Twelve M12 bolts on a 140 mm circle, the first at 15°, hold a robot's cast aluminium lower arm to its shoulder reducer, and something must keep their 18 mm heads from sinking into the casting. The heads lie in a round recess 172 mm across with a flat floor. Each bolt is drawn to about 40 kN; the joint sees torque both ways all day, in a greasy but covered place, and 1,500 arms are built a year.

Under an 18 mm head with a 13.5 mm hole there are only 111 mm² of seat, so 40 kN presses with 360 MPa. Cast aluminium would creep under that and the bolts would go slack.

One ring under all twelve heads spreads the force. It is 6 mm thick, so the pressure has widened to a circle of about 25 mm where it reaches the casting: 40,000 / 348 = 115 MPa. S355 bears the heads themselves better than soft sheet would.

The ring is 168 mm outside, which drops into the recess with 2 mm to spare all round, and 112 mm inside. That leaves an equal 7 mm of metal on each side of every hole. One ring is also quicker to place than twelve loose washers.

It is flat and has only round holes, so it is laser-cut, tumbled to take off the burrs, and blackened.

CAD program (CadQuery, mm):

```python
"""Shoulder plate."""

import cadquery as cq

JOINT_PLATE = 6

result = (
    cq.Workplane("XY")
    .circle(168 / 2)
    .circle(112 / 2)
    .extrude(JOINT_PLATE)
    .faces(">Z")
    .workplane(origin=(0, 0, JOINT_PLATE))
    .polarArray(140 / 2, 15, 360, 12)
    .hole(13.5)
)
```
